Cells rest on this top moulding of a four-bay mains charger, and the display sits behind them. Datum in mm: x back from the front edge, y from the centreline, z from the table.
- Bays at 18.4 pitch. AA (14.5x50.5) level, pip x 65, z 22.5; AAA (10.5x44.5) rising 9° rearward, pip x 65, z 20.2.
- Contacts from below: AA leaf x 9–17, to z 27.2; AAA leaf x 19–23.5, to z 15; plus plate 8 wide, x 65.9–66.4, to z 24.8, with a dimple forward to x 65 that the pips bear on, pushed back with 6 N. Reversed cells mustn't reach it.
- Lower shell: 147x88 at z 12; tongue 1x1.5, inset 1.3.
- Main board top z 5.9, screws (19.5, 0), (60, ±37); display board top z 30, screws (84, ±34), (130.5, ±34).
- Top z 41: window 26.6x72.6x1.3 at x 106.5; keys 6.8x15 at x 84, pitch 21.
- Rear cap, 2 thick, from x 127.3.
- Mains parts behind x 75: shut off.
- No side slide.

Each bay must seat two cell sizes and pass three contacts, yet the mould may only open straight. The shell is flame-retardant PC-ABS with 2 mm main walls.

A trough of 9.5 mm radius takes the AA cell. A 6 mm radius groove, tilted 9 degrees, is sunk in it for the AAA cell and ends 0.3 mm beyond the longest one. Moulded plus and minus signs show which way round a cell goes.

The wall in front of the plus plates has openings 6 mm wide at pip height. A pip passes through; a reversed cell's flat end stops on the shoulders, about 0.5 mm short of contact. Below, the opening widens to 11 mm for the tilted AAA cell's low rim. Two ribs back each plate against the 6 N.

A partition at x 72 shuts off the mains side. The window rests on a ledge 1.5 mm wide, and a 1.3 mm flange reaches under the rear cap.

CAD program (FreeCAD, mm):

```python
"""Upper shell."""

import FreeCAD as App
import Part
from FreeCAD import Vector
from math import radians, tan

LENGTH, WIDTH, WALL, DRAFT, PLAY = 147, 88, 2, 1, 0.2
BASE, SEAM, DECK, RIDGE, LIP, TOP = 1, 12, 19, 27, 29.5, 41
ROOF = TOP - WALL
END_LEAN, TRAY_LEAN, SHUT_OFF = 4, 7, 3
LIP_X, LIP_LEAN, STEP_X, STEP_LEAN = 13.2, 6, 67.5, 20
SHOULDER_R, NOTCH_R, BEVEL, EDGE = 6, 1.5, 1.8, 0.6
RIDGE_X, RIDGE_T, RIDGE_W, RIDGE_R, RIDGE_WALL, RIDGE_GROOVE = 64.3, 4.4, 83, 4.5, 1.2, 1
CAP_X = 127
CAP_LEAN = 2
FLANGE_X, FLANGE_T = (125, 135), 1.3  # the upper shell reaches under the cap
SKIRT_T = 1.1
TONGUE_T = 1
TONGUE_H = 1.5
RIB_T = 1.4
REBATE_Z = SEAM + TONGUE_H + PLAY
PARTITION_X = 72
SCREEN_T = 1.1
AA_D, AAA_D, AAA_L, AAA_TILT = 14.5, 10.5, 44.5, 9
BAY_PITCH, TROUGH_R, GROOVE_R, BED_T, OVERTRAVEL, BLEND = 18.4, 9.5, 6, 1.5, 0.3, 0.8
BAYS = [(i - 1.5) * BAY_PITCH for i in range(4)]
POLE_X, AA_Z, AAA_Z = 65, 22.5, 20.2  # the pips bear here, 0.6 behind the face of the ridge, which keeps a reversed cell off
SIGN_AT, SIGN_D, SIGN_BAR, SIGN_DEEP, ICON = (17, 37), 4, 0.6, 0.3, (13, 2.8)
LEAF_WINDOWS = [(17.6, 6.6, LIP - WALL), (22, 5.4, 17), (25, 6.8, 13)]  # rear end, width, top: AA leaf, crest and post of the AAA leaf
PLUS_WINDOW_X, RIM_GAP, PIP_GAP, POCKET_TOP, LINTEL_LEAN = 63, 11, 6, 25, 30  # wide for the low rim of an AAA, narrow for the pips
PLUS_T = 0.5
DIMPLE_H = 0.9
PLUS_X = POLE_X + DIMPLE_H + PLUS_T / 2
STOP_X, BACK_RIB_Y, BACK_RIB_Z, LEAD_IN = 6.8, 3.3, 16, 1.5  # ribs that stop the AA springs and back the plus contacts
WINDOW_X, WINDOW_L, WINDOW_W, WINDOW_T, TAPE_T = 106.5, 27, 73, 1.3, 0.1  # taped from outside onto a ledge
SILL, SILL_W, SILL_RIM, SILL_Z = TOP - WINDOW_T - TAPE_T, 1.5, 0.8, 38.2
GATE_W, GATE_LAP, GATE_ROOM = 8, 0.6, 0.6  # the window is gated under one end, and its vestige hangs in a pocket of the ledge
KEY_X, KEY_L, KEY_W, KEY_R, KEY_GAP, KEY_PITCH = 84, 6.8, 15, 1.6, 0.25, 21
KEYS = [-KEY_PITCH, 0, KEY_PITCH]
MAIN_Z = 5.9
PANEL_Z = 30
PILOT_D = 1.8
PILOT_L = 8.5
CLEAR_D = 2.5
BOSS_D = 4.6
FRONT_SCREW, HUMP = (19.5, 0), 0.6
MAIN_SCREWS = [FRONT_SCREW, (60, -37), (60, 37)]
PANEL_SCREWS = [(x, y) for x in (KEY_X, 130.5) for y in (-34, 34)]


def run(rise, angle):
    return rise * tan(radians(angle))


def wedge(x0, x1, width, z0, z1, dx, dy, y=0):
    """A block that narrows upward, by dx at each end and by dy at each side."""
    half = width / 2
    solid = Part.makeWedge(x0, z0, -half, dy - half, x0 + dx, x1, z1, half, half - dy, x1 - dx)
    return solid.rotated(Vector(0, 0, 0), Vector(1, 0, 0), 90).translated(Vector(0, y, 0))


def block(x0, x1, width, z0, z1, draft=DRAFT, y=0, r=0):
    """A drafted block, full size at z0."""
    inset = run(abs(z1 - z0), draft)
    if z1 < z0:  # drawn from its lower end
        return block(x0 + inset, x1 - inset, width - 2 * inset, z1, z0, -draft, y, r - inset if r else 0)
    if not r:
        return wedge(x0, x1, width, z0, z1, inset, inset, y)
    along_x = wedge(x0, x1, width - 2 * r, z0, z1, inset, 0, y)
    along_y = wedge(x0 + r, x1 - r, width, z0, z1, 0, inset, y)
    left, right = y - width / 2 + r, y + width / 2 - r
    corners = []
    for cx, cy, angle in ((x1 - r, right, 0), (x0 + r, right, 90), (x0 + r, left, 180), (x1 - r, left, 270)):
        centre = Vector(cx, cy, z0)
        corner = Part.makeCone(r, r - inset, z1 - z0, centre, Vector(0, 0, 1), 90)
        corners.append(corner.rotated(centre, Vector(0, 0, 1), angle))
    return along_x.multiFuse([along_y] + corners).removeSplitter()


def post(at, d, z0, z1, draft=0.5):
    """A drafted round, d across at z0."""
    height = abs(z1 - z0)
    return Part.makeCone(d / 2, d / 2 - run(height, draft), height, Vector(*at, z0), Vector(0, 0, z1 - z0))


def pilot(at, z0, z1):
    """The hole in a screw boss; a long one is stepped, so that its core pin is stout."""
    hole = post(at, PILOT_D, z0, z1)
    if z1 - z0 > PILOT_L + 1:
        hole = hole.fuse(post(at, CLEAR_D, z0, z1 - PILOT_L))
    return hole


def screen(x, width, z0, z1, y=0):
    """A thin wall across the case, from its free edge at z0 to its root."""
    return block(x - SCREEN_T / 2, x + SCREEN_T / 2, width, z0, z1, -0.5, y)


def beyond(x, z, angle, reach=400):
    """All that lies behind a leaning plane, or before it if the reach is negative."""
    space = Part.makeBox(abs(reach), 400, 400, Vector(min(0, reach), -200, -200))
    return space.rotated(Vector(0, 0, 0), Vector(0, 1, 0), -angle).translated(Vector(x, 0, z))


def along(edge, axis):
    """Whether an edge runs straight along an axis."""
    return isinstance(edge.Curve, Part.Line) and abs(edge.Curve.Direction.dot(axis)) > 0.999999


def end_edges(body):
    """The edges of the front and rear faces, above the seam."""
    faces = sorted(body.Faces, key=lambda f: f.CenterOfMass.x)
    return [e for f in (faces[0], faces[-1]) for e in f.Edges if e.CenterOfMass.z > SEAM + 1]


def case(inset=0):
    """All that stands above the seam, as a solid: lip, deck and display block."""
    front, rear, deck, lip, top = inset, LENGTH - inset, DECK - inset, LIP - inset, TOP - inset
    side = [
        (front, SEAM),
        (rear, SEAM),
        (rear - run(top - SEAM, END_LEAN), top),
        *[(STEP_X + inset + run(z - DECK, STEP_LEAN), z) for z in (top, deck)],
        *[(LIP_X - inset - run(z - DECK, LIP_LEAN), z) for z in (deck, lip)],
        (front + run(lip - SEAM, END_LEAN), lip),
    ]
    profile = Part.makePolygon([Vector(x, -WIDTH, z) for x, z in side + side[:1]])
    body = Part.Face(profile).extrude(Vector(0, 2 * WIDTH, 0))
    notch = [e for e in body.Edges if along(e, Vector(0, 1, 0)) and abs(e.CenterOfMass.z - deck) < 0.01]
    body = body.makeFillet(NOTCH_R, notch)
    body = body.common(block(-1, LENGTH + 1, WIDTH - 2 * inset, SEAM, TOP + 1))
    shoulders = [e for e in body.Edges if along(e, Vector(1, 0, 0)) and e.CenterOfMass.z > lip - 1]
    body = body.makeFillet(SHOULDER_R - inset, shoulders)
    if inset:
        return body.makeFillet(EDGE, end_edges(body))
    middle = Vector(LENGTH / 4, 0, DECK)
    floor = min(body.Faces, key=lambda f: f.CenterOfMass.distanceToPoint(middle))
    body = body.makeChamfer(BEVEL, [e for e in floor.Edges if along(e, Vector(1, 0, 0))])
    return body.makeChamfer(EDGE, end_edges(body))


def ridge(inset, rear, top, front=RIDGE_X):
    """The wall that carries the plus contacts."""
    foot = run(DECK - SEAM, SHUT_OFF)
    wall = block(front - foot, rear, RIDGE_W - 2 * inset + 2 * foot, SEAM, top, SHUT_OFF)
    edges = [e for e in wall.Edges if along(e, Vector(1, 0, 0)) and e.CenterOfMass.z > top - 0.01]
    return wall.makeFillet(RIDGE_R - inset, edges)


def groove_floor(lift=0):
    """The floor under an AAA cell: origin below its pip, x along it."""
    tilt = App.Rotation(Vector(0, 1, 0), -AAA_TILT)
    up = tilt.multVec(Vector(0, 0, 1))
    return App.Placement(Vector(POLE_X, 0, AAA_Z) + up * (lift - AAA_D / 2), tilt)


def stamp(wire):
    """An outline on the floor of the groove, sunk into it."""
    face = Part.Face(wire)
    face.Placement = groove_floor(-SIGN_DEEP)
    return face.extrude(Vector(0, 0, 2))


def bar(x, length, width):
    """A rectangle stamped into the groove."""
    x0, x1, y = x - length / 2, x + length / 2, width / 2
    return stamp(Part.makePolygon([Vector(*at, 0) for at in ((x0, -y), (x1, -y), (x1, y), (x0, y), (x0, -y))]))


def trough(grow=0):
    """One bay: a level round for AA and a tilted groove for AAA. Grown by a wall, it is the bed under them."""
    wall = WALL if grow else 0
    rear = beyond(RIDGE_X + wall, DECK, -SHUT_OFF)
    axis = Vector(0, 0, AA_Z - AA_D / 2 + TROUGH_R)
    bay = Part.makeCylinder(TROUGH_R + grow, KEY_X, axis, Vector(1, 0, 0)).cut(rear)
    if not grow:
        end = max(bay.Faces, key=lambda f: f.CenterOfMass.x)
        bay = bay.makeFillet(BLEND, end.Edges)
    r = GROOVE_R + grow
    half = r + run(GROOVE_R, SHUT_OFF)
    start = -AAA_L - OVERTRAVEL - grow
    left, right = Vector(start, -r, GROOVE_R), Vector(start, r, GROOVE_R)
    arc = Part.Arc(left, Vector(start, 0, GROOVE_R - r), right).toShape()
    sides = Part.makePolygon(
        [right, Vector(start, half, 2 * GROOVE_R), Vector(start, -half, 2 * GROOVE_R), left]
    )
    groove = Part.Face(Part.Wire([arc] + sides.Edges)).extrude(Vector(AAA_L - BLEND + 2 * grow, 0, 0))
    groove.Placement = groove_floor()
    above = Part.makeBox(400, 400, 400, Vector(-200, -200, DECK - 1 if grow else DECK + 2))
    bay = (
        bay.fuse(groove)
        .cut(beyond(LIP_X - wall, DECK, LIP_LEAN, -400))
        .cut(rear)
        .cut(above)
    )
    if not grow:  # a cell's outline between its two signs
        ends = [-x for x in SIGN_AT]
        icon_x = -sum(SIGN_AT) / 2 - 0.4
        plus, minus = [
            stamp(Part.Wire(Part.makeCircle(SIGN_D / 2, Vector(x, 0, 0)))).cut(bar(x, SIGN_BAR, SIGN_D - 1.4))
            for x in ends
        ]
        plus = plus.cut(bar(ends[0], SIGN_D - 1.4, SIGN_BAR))
        for sign in (plus, minus, bar(icon_x, *ICON), bar(icon_x + ICON[0] / 2, 2, ICON[1] / 2)):
            bay = bay.fuse(sign)
    return bay


def each_bay(shape):
    return Part.makeCompound([shape.translated(Vector(0, y, 0)) for y in BAYS])


def pane(grow, z0, z1, draft):
    """The outline of the window's recess, grown all round."""
    return block(WINDOW_X - WINDOW_L / 2 - grow, WINDOW_X + WINDOW_L / 2 + grow, WINDOW_W + 2 * grow, z0, z1, draft, r=EDGE)


def gate_pockets():
    """One in each end of the ledge, so that the window goes in either way round."""
    half, y = GATE_W / 2 + 2 * PLAY, WINDOW_W / 2 - PLAY - GATE_LAP / 2
    return Part.makeCompound([
        block(WINDOW_X - half, WINDOW_X + half, GATE_LAP + 2 * PLAY, SILL, SILL - GATE_ROOM, y=s * y) for s in (-1, 1)
    ])


def upper_form():
    """The upper shell before it is hollowed."""
    # the flange under the cap
    flange = case(WALL + PLAY).cut(beyond(FLANGE_X[1], SEAM, SHUT_OFF))
    wall = ridge(0, RIDGE_X + RIDGE_T + run(RIDGE - SEAM, SHUT_OFF), RIDGE)
    wall = wall.makeChamfer(EDGE, end_edges(wall)).fuse(
        ridge(RIDGE_GROOVE, KEY_X, RIDGE - RIDGE_GROOVE, RIDGE_X + RIDGE_GROOVE)
    )
    # the head of the front screw boss, on the middle divider
    hump = post(FRONT_SCREW, BOSS_D, DECK + HUMP, DECK - 3, -SHUT_OFF)
    hump = hump.makeFillet(1, [max(hump.Edges, key=lambda e: e.CenterOfMass.z)])
    return (
        case()
        .cut(beyond(CAP_X, SEAM, CAP_LEAN))
        .fuse(flange)
        .fuse(wall)
        .fuse(each_bay(trough(BED_T)))
        .cut(each_bay(trough()))
        .fuse(hump)
        .cut(pane(0, SILL, TOP + 1, -DRAFT))
        .cut(gate_pockets())
    )


def rebate():
    """Room for the tongue of the lower shell."""
    return block(SKIRT_T, LENGTH - SKIRT_T, WIDTH - 2 * SKIRT_T, SEAM, REBATE_Z)


room = (
    case(WALL)
    .cut(beyond(FLANGE_X[0], SEAM, DRAFT))
    .fuse(case(WALL + PLAY + FLANGE_T))
    .fuse(rebate())
    .cut(each_bay(trough(BED_T)))
)
shell = (
    upper_form()
    .cut(room)
    .cut(ridge(RIDGE_GROOVE + RIDGE_WALL, KEY_X, POCKET_TOP, RIDGE_X + RIDGE_WALL))
)

# Contact windows; a ramp in the lintel lets the pip out when the cell is lifted
for rear, width, top in LEAF_WINDOWS:
    shell = shell.cut(each_bay(block(STOP_X, rear, width, top, MAIN_Z, -DRAFT)))
for width, top in ((RIM_GAP, AAA_Z), (PIP_GAP, POCKET_TOP)):
    shell = shell.cut(each_bay(block(PLUS_WINDOW_X, PLUS_X - PLUS_T / 2, width, top, SEAM, -SHUT_OFF)))
lintel = POLE_X + PLAY
corners = [(lintel, POCKET_TOP), (lintel - run(WALL, LINTEL_LEAN), POCKET_TOP + WALL), (PLUS_WINDOW_X, POCKET_TOP)]
ramp = Part.Face(
    Part.makePolygon([Vector(x, -PIP_GAP / 2, z) for x, z in corners + corners[:1]])
).extrude(Vector(0, PIP_GAP, 0))
shell = shell.cut(each_bay(ramp))

# The partition, which follows the tray below the tongue, and ribs behind the springs and the plus contacts
partition = screen(PARTITION_X, WIDTH, MAIN_Z + PLAY, RIDGE + RIDGE_WALL).common(
    block(0, LENGTH, WIDTH - 2 * WALL + PLAY, REBATE_Z, TOP, 0).fuse(
        block(0, LENGTH, WIDTH - 2 * (SKIRT_T + TONGUE_T + 2 * PLAY), REBATE_Z, BASE, TRAY_LEAN)
    )
)
shell = shell.fuse(partition)
shell = shell.fuse(each_bay(block(WALL, STOP_X, RIB_T, LIP - WALL + 0.5, AA_Z, 0.5)))
for y in (-BACK_RIB_Y, BACK_RIB_Y):
    back = block(PLUS_X + PLUS_T / 2, PARTITION_X, RIB_T, POCKET_TOP + 0.5, BACK_RIB_Z, 0.5, y)
    foot = [e for e in back.Edges if e.CenterOfMass.z < BACK_RIB_Z + 0.01]
    back = back.makeChamfer(LEAD_IN, [min(foot, key=lambda e: e.CenterOfMass.x)])
    shell = shell.fuse(each_bay(back))

# The window's ledge, and openings for the display and the keys
shell = (
    shell.fuse(pane(SILL_RIM, SILL_Z, ROOF + PLAY, -DRAFT))
    .cut(pane(-SILL_W, TOP, ROOF - WALL, -DRAFT))
    .cut(gate_pockets())
)
for y in KEYS:
    shell = shell.cut(
        block(KEY_X - KEY_L / 2 - KEY_GAP, KEY_X + KEY_L / 2 + KEY_GAP, KEY_W + 2 * KEY_GAP, TOP, ROOF - 1, -DRAFT, y, KEY_R + KEY_GAP)
    )

# Screw bosses
for at in MAIN_SCREWS:
    shell = shell.fuse(post(at, BOSS_D, MAIN_Z, DECK - WALL + 0.3, -0.5)).cut(pilot(at, MAIN_Z, DECK - WALL))
for at in PANEL_SCREWS:
    roof = ROOF if at[0] < CAP_X else ROOF - FLANGE_T
    shell = shell.fuse(post(at, BOSS_D, PANEL_Z, roof, -0.5)).cut(pilot(at, PANEL_Z, roof))

result = shell.removeSplitter()
Part.show(result)
```
